This part turns on the robot's waist and carries the arm. Datum: waist axis, floor at z 0, arm towards -x; millimetres.

The fixed rim below, radius 153.5, ends at z 260. Two drives with equal mounts fit in. Each reducer has a 130 pilot and a 159 flange with 16 M6 on 145; each motor has a 110 pilot and four M8 on 145. A 52 x 7 seal sits between them, and the pilots align within 0.03. Waist: reducer seat z 283, motor face z 360. Shoulder: axis x -155, z 465, reducer seat y 15, motor face y -62. The lower arm sweeps past at y 47.

It also takes a rod post (x -22 to 62, y 92 to 124, on z 274), a 32 x 76 cable slot at x 116 under a hood, an 18 mm stop pin at x -95, z 380, and a stop dog below x -170. The waist's cable chain ends under the disc, on two M6 screws at x 89, y 81 and x 101, y 71. The shoulder motor's cables cross the column through a 38 mm hole at x -115, z 322. One of the robot's two M12 lifting eyebolts stands over the shoulder motor, at y -45, z 547. Each grease room has a plug: M10x1 at the waist, M8x1 at the shoulder. Peak torque is 1029 N m per drive. Oil mist; 300 a year.

Two drives at right angles must stay square to each other under 1029 N m, so one stiff body beats a bolted pair. I make it a cored sand casting in ductile iron. It parts in the plane y 0, so column and housing draw to both sides.

The disc is 316 mm across and overlaps the rim, 2 mm above it. A waist boss of 86 mm radius and a shoulder housing of 87 mm leave 21 and 22 mm of metal round the 130 mm pilots. The housing ends at y 44, 3 mm short of the arm.

The column between them is 84 mm deep. Pockets from both sides leave a 14 mm web, which keeps depth where it bends and avoids a thick lump of iron.

Each reducer's screws see 1029 / 0.0725 / 16 = 890 N, which friction under M6 screws can hold. Seats, pilots, the disc's underside and the flats for post and hood are machined; most of the outside stays as cast.

The model, in CadQuery:

```python
"""Turntable."""

import math
import cadquery as cq

UP = (0, 0, 1)
DOWN = (0, 0, -1)
NEAR = (0, -1, 0)
FAR = (0, 1, 0)
FRONT = (-1, 0, 0)
CLEAR = {3: 3.4, 4: 4.5, 5: 5.5, 6: 6.6, 8: 9, 10: 11}  # ISO 273, medium
TAP_DRILL = {3: 2.5, 4: 3.3, 5: 4.2, 6: 5, 8: 6.8, 10: 8.5, 12: 10.2}


class Holes:
    """A pattern of holes: their mouths, the way out of the metal, diameter and depth."""

    def __init__(self, points, out, d, depth, kind="drill", through=False):
        self.points = points
        self.out = out
        self.d = d
        self.depth = depth
        self.kind = kind  # or tap, ream, counterbore
        self.through = through


def polar(r, angle):
    return r * math.cos(math.radians(angle)), r * math.sin(math.radians(angle))


def ring_of(pcd, count, start=0, about=(0, 0)):
    return [(about[0] + a, about[1] + b) for a, b in (polar(pcd / 2, start + 360 * k / count) for k in range(count))]


def at_y(y, points):
    return [(x, y, z) for x, z in points]


def at_z(z, points):
    return [(x, y, z) for x, y in points]


SHOULDER = (-155, 465)  # x, z of J2
DRAFT, BLEND = 1.5, 2
LEAD_IN = 0.5


def lean(length, draft=DRAFT):
    return length * math.tan(math.radians(draft))


class Cycloidal:
    """A two-stage cycloidal reducer. Heights count from the carrier's output face toward the motor."""

    def __init__(self, flange_d, body_d, seat, case_pcd, seal_d, motor_at):
        self.flange_d = flange_d
        self.body_d = body_d
        self.seat = seat
        self.case_pcd = case_pcd
        self.seal_d = seal_d
        self.motor_at = motor_at


class Servo:
    """An AC servo motor's flange."""

    def __init__(self, pcd, pilot_d, pilot_h):
        self.pcd = pcd
        self.pilot_d = pilot_d
        self.pilot_h = pilot_h


CASE_PILOT = 14
TABLE_DOWEL_D = 8
SIZE_42 = Cycloidal(159, 130, 36, 145, 52, 113)  # J1 and J2
MOTOR = Servo(145, 110, 6)  # J1 and J2
MARK_D, MARK_ABOVE = 3, 0.5  # a zero mark, which is drilled from just over the cast skin
SEAL_W = 7
PLUG_SPOT_D = 19.05
STOP_D = 18
STOP_SEAT = 30
STOP_TAIL = 14
LIFT_THREAD = 12
LIFT_PAD_W = 36
CHAIN_R = 119
CHAIN_ENDS_AT = 50
CHAIN_SCREWS_X = (-16, -32)


def chain_points():
    """The screws of the chain's end piece, whose x points into the chain."""
    (x0, y0), (dx, dy) = polar(CHAIN_R, CHAIN_ENDS_AT), polar(1, CHAIN_ENDS_AT + 90)
    return [(x0 + x * dx, y0 + x * dy) for x in CHAIN_SCREWS_X]


def zero_mark(point, out):
    """A dimple. Two of them, one on each side of a joint, stand in line at its zero."""
    return Holes([tuple(p + v * MARK_ABOVE for p, v in zip(point, out))], out, MARK_D, 2)


J1_Z = 247
DISC_R, DISC_BOTTOM, DISC_RIM, DISC_CROWN, DISC_SEAT = 158, 262, 275, 279, 274
BOSS_R, BOSS_TOP = 86, J1_Z + SIZE_42.motor_at
CARRIER_Y, HOUSING_END = 51, 44  # the face of J2's carrier, and the rim of its housing
HOUSING_R, HOUSING_BACK, MOTOR_SQUARE = 87, -28, 137
J2_MOTOR_Y = CARRIER_Y - SIZE_42.motor_at
COLUMN = [(-146, 270), (-67, 270), (-67, 450), (-200, 420), (-146, 335, 120)]
COLUMN_HALF, COLUMN_WEB = 42, 7
COLUMN_POCKET = [(-138, 292, 12), (-92, 292, 12), (-92, 348, 12), (-135, 377, 8), (-158, 366, 8), (-138, 335, 30)]
COLUMN_CABLE_WAY = Holes([(-115, COLUMN_WEB, 322)], FAR, 38, 2 * COLUMN_WEB, through=True)  # one J2 plug passes it beside the other's cable
COLUMN_SPOT_D = 42
J2_PIN_R, J2_PIN_ANGLE = 104, 305  # the shoulder's stop pin stands in the column's far face
J2_PIN_POINTS = at_y(COLUMN_HALF, ring_of(2 * J2_PIN_R, 1, J2_PIN_ANGLE, SHOULDER))
J2_STOP = [Holes(J2_PIN_POINTS, FAR, 10, STOP_SEAT + STOP_TAIL + 3, "tap"), Holes(J2_PIN_POINTS, FAR, STOP_D, STOP_SEAT, "counterbore")]
DOG_X = -170
DOG_T = 20
DOG_W = 56
TAB_T = 14
DOG_POINTS = [(DOG_X, 17), (DOG_X, -17)]
CABLE_SLOT_X, CABLE_SLOT, CABLE_SLOT_R = 116, (32, 76), 10
HOOD_POINTS = [polar(145, 21), polar(145, -21)]
BRACKET_FOOT_X = (-22, 62)
BRACKET_FOOT_Y = (92, 124)
BRACKET_SCREW_POINTS, BRACKET_DOWEL_POINTS = [(-8, 108), (48, 108)], [(9, 108), (31, 108)]
J1_CASE_TAPS = Holes(at_z(J1_Z + SIZE_42.seat, ring_of(SIZE_42.case_pcd, 16, 11.25)), DOWN, 6, 12, "tap")
J2_CASE_TAPS = Holes(at_y(CARRIER_Y - SIZE_42.seat, ring_of(SIZE_42.case_pcd, 16, 11.25, SHOULDER)), FAR, 6, 12, "tap")
J1_MOTOR_TAPS = Holes(at_z(BOSS_TOP, ring_of(MOTOR.pcd, 4, 45)), UP, 8, 16, "tap")
J2_MOTOR_TAPS = Holes(at_y(J2_MOTOR_Y, ring_of(MOTOR.pcd, 4, 45, SHOULDER)), NEAR, 8, 16, "tap")
J1_OUTLET = Holes([(0, 2 - BOSS_R, J1_Z + 66)], NEAR, 10, 26, "tap", True)  # DIN 908 M10x1
J2_FILL_ANGLE = 150
J2_FILL = Holes(at_y(-9, ring_of(2 * HOUSING_R, 1, J2_FILL_ANGLE, SHOULDER)), *at_y(0, [polar(1, J2_FILL_ANGLE)]), 8, 28, "tap", True)  # DIN 906 M8x1
TABLE_LIFT_Y, TABLE_LIFT_SEAT, TABLE_PAD_TOP, LIFT_SEAT_D = -45, 82, 85, 32  # the eyebolt stands on a pad, so that its eye turns clear of the shoulder housing
TABLE_LIFT = Holes([(SHOULDER[0], TABLE_LIFT_Y, SHOULDER[1] + TABLE_LIFT_SEAT)], UP, LIFT_THREAD, 24, "tap")
TABLE_CLIP_TAP = Holes([(78, -89, DISC_CROWN - 1.5)], UP, 5, 7, "tap")  # for the user's hose clip
CHAIN_HEAD_TAPS = Holes(at_z(DISC_BOTTOM, chain_points()), DOWN, 6, DISC_CROWN - DISC_BOTTOM, "tap", True)
DOG_TAPS = Holes(at_z(DISC_BOTTOM, DOG_POINTS), DOWN, 8, TAB_T, "tap", True)
DOG_DOWEL_HOLE = Holes([(DOG_X, 0, DISC_BOTTOM)], DOWN, TABLE_DOWEL_D, TAB_T, "ream", True)
HOOD_TAPS = Holes(at_z(DISC_SEAT, HOOD_POINTS), UP, 6, DISC_SEAT - DISC_BOTTOM, "tap", True)
TOOLING_HOLES = Holes(at_z(DISC_BOTTOM, [(139, 14), (139, -14)]), DOWN, 6.8, DISC_SEAT - DISC_BOTTOM, through=True)  # they hold the casting on the mill, and lie under the hood
TABLE_MARKS = [zero_mark((0, DISC_R, DISC_BOTTOM + 4), FAR), zero_mark((SHOULDER[0] - HOUSING_R + 1, HOUSING_END - 5, SHOULDER[1]), FRONT)]
BRACKET_HOLES = Holes(at_z(DISC_BOTTOM, BRACKET_SCREW_POINTS), DOWN, CLEAR[10], DISC_SEAT - DISC_BOTTOM, through=True)
BRACKET_DOWEL_HOLES = Holes(at_z(DISC_BOTTOM, BRACKET_DOWEL_POINTS), DOWN, TABLE_DOWEL_D, DISC_SEAT - DISC_BOTTOM, "ream", True)


def side_plane(y, x=0, z=0):
    """The plane at y whose own x and y are the arm's x and z."""
    return cq.Plane(origin=(x, y, z), xDir=(1, 0, 0), normal=NEAR)


def outline(points):
    """A polygon; a point's third number rounds that corner."""
    sketch = cq.Sketch().polygon([p[:2] for p in (*points, points[0])])
    for p in points:
        if len(p) > 2:
            sketch = sketch.vertices(cq.selectors.NearestToPointSelector((p[0], p[1], 0))).fillet(p[2]).reset()
    return sketch


def rounded_rectangle(width, height, radius):
    return cq.Sketch().rect(width, height).vertices().fillet(radius).reset()


def turned(points, plane):
    """A solid of revolution about the plane's y, from its half section (radius, height)."""
    return cq.Workplane(plane).placeSketch(outline(points)).revolve(360, (0, 0), (0, 1))


def drawn(sketch, plane, length, draft=DRAFT, edge=0):
    """A sketch drawn out toward the near side with draft, its last edge rounded."""
    solid = cq.Workplane(plane).placeSketch(sketch).extrude(length, taper=draft)
    return solid.faces("<Y").edges().fillet(edge) if edge else solid


def lift_pad(foot, top):
    """The outline of an eyebolt's pad, on the parting."""
    half = LIFT_PAD_W / 2
    return outline([(-half, foot), (half, foot), (half, top, 3), (-half, top, 3)])


def cylinders(points, way, d, length):
    return cq.Compound.makeCompound([cq.Solid.makeCylinder(d / 2, length, cq.Vector(*p), cq.Vector(*way)) for p in points])


def drill(part, *patterns):
    """Cuts hole patterns into a part."""
    for holes in patterns:
        inward = tuple(-v for v in holes.out)
        if holes.kind == "tap" and not holes.through:
            part = part.cut(cylinders(holes.points, inward, TAP_DRILL[holes.d], holes.depth + math.ceil(holes.d * 0.45)))
        part = part.cut(cylinders(holes.points, inward, holes.d, holes.depth))
    return part


def spot_face(holes, d=PLUG_SPOT_D):
    return cylinders(holes.points, holes.out, d, 10)


def mouth(d, at, way):
    """Two points of a half section: a bore of diameter d that opens at that height, with its lead-in. way is +1 if it opens upward."""
    return [(d / 2, at - way * LEAD_IN), (d / 2 + LEAD_IN, at)][::way]


GEAR_ROOM = [(60, SIZE_42.seat + CASE_PILOT + 2), (60, 76, 10), (22, 92)]  # as cast round the spur gears
SEAL_LIP_D = 44


def turntable_body():
    """The outside of the casting: disc, J1 boss, column and shoulder housing. It parts in the plane y 0."""
    body = turned([(0, DISC_BOTTOM - 8), (DISC_R, DISC_BOTTOM - 8), (DISC_R, DISC_RIM, 4), (BOSS_R, DISC_CROWN, 4), (BOSS_R, BOSS_TOP), (0, BOSS_TOP)], cq.Plane.named("XZ"))
    column = drawn(outline(COLUMN), side_plane(0), COLUMN_HALF, edge=5)
    body = body.union(column.mirror("XZ", union=True))

    # the column's foot on the disc, and its two upright corners with the boss
    foot = cq.selectors.BoxSelector((-150, -45, 270), (-70, 45, 290), boundingbox=True)
    uprights = cq.selectors.BoxSelector((-80, -45, 300), (-70, 45, 350))
    body = body.edges(foot + uprights).fillet(3.5)

    pocket = drawn(outline(COLUMN_POCKET), side_plane(COLUMN_HALF), COLUMN_HALF - COLUMN_WEB, 3, 4)
    body = body.cut(pocket).cut(pocket.mirror("XZ"))

    dog_end = DOG_X - DOG_T / 2 - 1
    tab = drawn(outline([(dog_end, DISC_BOTTOM - 9), (-140, DISC_BOTTOM - 9), (-140, DISC_BOTTOM + TAB_T), (dog_end, DISC_BOTTOM + TAB_T, 3)]), side_plane(0), DOG_W / 2 + 1)
    body = body.union(tab.mirror("XZ", union=True))
    body = body.cut(cq.Workplane("XY", origin=(0, 0, DISC_BOTTOM)).rect(400, 400).extrude(-20))

    # the shoulder housing is widest at the parting
    housing = turned([(0, HOUSING_BACK), (HOUSING_R - lean(-HOUSING_BACK), HOUSING_BACK, 6), (HOUSING_R, 0), (HOUSING_R - lean(HOUSING_END), HOUSING_END), (0, HOUSING_END)],
                     cq.Plane(origin=(SHOULDER[0], 0, SHOULDER[1]), xDir=(0, 0, 1), normal=FRONT))
    shoulder = side_plane(0, *SHOULDER)
    square = rounded_rectangle(MOTOR_SQUARE, MOTOR_SQUARE, 12)
    return (
        body.union(housing)
        .union(drawn(square, shoulder, -J2_MOTOR_Y))
        .union(drawn(square, shoulder, BLEND + 0.5, edge=BLEND).mirror("XZ"))  # the backs of its corners are rounded beyond the parting
        .union(drawn(lift_pad(MOTOR_SQUARE / 2 - 8, TABLE_PAD_TOP), shoulder, -J2_MOTOR_Y))
    )


def drive_seat(rim, plane):
    """The bores for a size 42 reducer, its input seal and its motor, along the plane's y; rim is where they open."""
    r, pilot_floor = SIZE_42, SIZE_42.motor_at - MOTOR.pilot_h - 1
    return turned([(0, rim), (r.flange_d / 2 + 1, rim), (r.flange_d / 2 + 1, r.seat), *mouth(r.body_d, r.seat, -1), (r.body_d / 2, GEAR_ROOM[0][1]), *GEAR_ROOM,
                   (SEAL_LIP_D / 2, pilot_floor - SEAL_W - 1), (r.seal_d / 2, pilot_floor - SEAL_W - 1), *mouth(r.seal_d, pilot_floor, 1),
                   (MOTOR.pilot_d / 2, pilot_floor), *mouth(MOTOR.pilot_d, r.motor_at, 1), (0, r.motor_at)], plane)


J1_SECTION = cq.Plane(origin=(0, 0, J1_Z), xDir=(1, 0, 0), normal=NEAR)
J2_SECTION = cq.Plane(origin=(SHOULDER[0], CARRIER_Y, SHOULDER[1]), xDir=(1, 0, 0), normal=DOWN)
HOOD_SEAT = [(90, -50, 10), (147, -78), (165, -78), (165, 78), (147, 78), (90, 50, 10)]  # milled flats on the crowned disc
BRACKET_SEAT = rounded_rectangle(BRACKET_FOOT_X[1] - BRACKET_FOOT_X[0] + 14, BRACKET_FOOT_Y[1] - BRACKET_FOOT_Y[0] + 4, 10)

table = (
    turntable_body()
    .cut(drive_seat(DISC_BOTTOM - J1_Z, J1_SECTION))
    .cut(drive_seat(CARRIER_Y - HOUSING_END, J2_SECTION))
    .cut(cq.Workplane("XY", origin=(0, 0, DISC_SEAT)).placeSketch(outline(HOOD_SEAT)).extrude(12))
    .cut(cq.Workplane("XY", origin=(sum(BRACKET_FOOT_X) / 2, sum(BRACKET_FOOT_Y) / 2, DISC_SEAT)).placeSketch(BRACKET_SEAT).extrude(12))
    .cut(cq.Workplane("XY", origin=(CABLE_SLOT_X, 0, DISC_BOTTOM)).placeSketch(rounded_rectangle(*CABLE_SLOT, CABLE_SLOT_R)).extrude(DISC_SEAT - DISC_BOTTOM))
    .cut(spot_face(J1_OUTLET))
    .cut(spot_face(TABLE_LIFT, LIFT_SEAT_D))
    .cut(spot_face(COLUMN_CABLE_WAY, COLUMN_SPOT_D))
    .cut(spot_face(COLUMN_CABLE_WAY, COLUMN_SPOT_D).mirror("XZ"))
)
table = drill(table, J1_CASE_TAPS, J2_CASE_TAPS, J1_MOTOR_TAPS, J2_MOTOR_TAPS, J1_OUTLET, J2_FILL, *J2_STOP, DOG_TAPS, DOG_DOWEL_HOLE, HOOD_TAPS, TOOLING_HOLES, BRACKET_HOLES, BRACKET_DOWEL_HOLES,
              COLUMN_CABLE_WAY, CHAIN_HEAD_TAPS, TABLE_LIFT, TABLE_CLIP_TAP, *TABLE_MARKS)

result = table
```
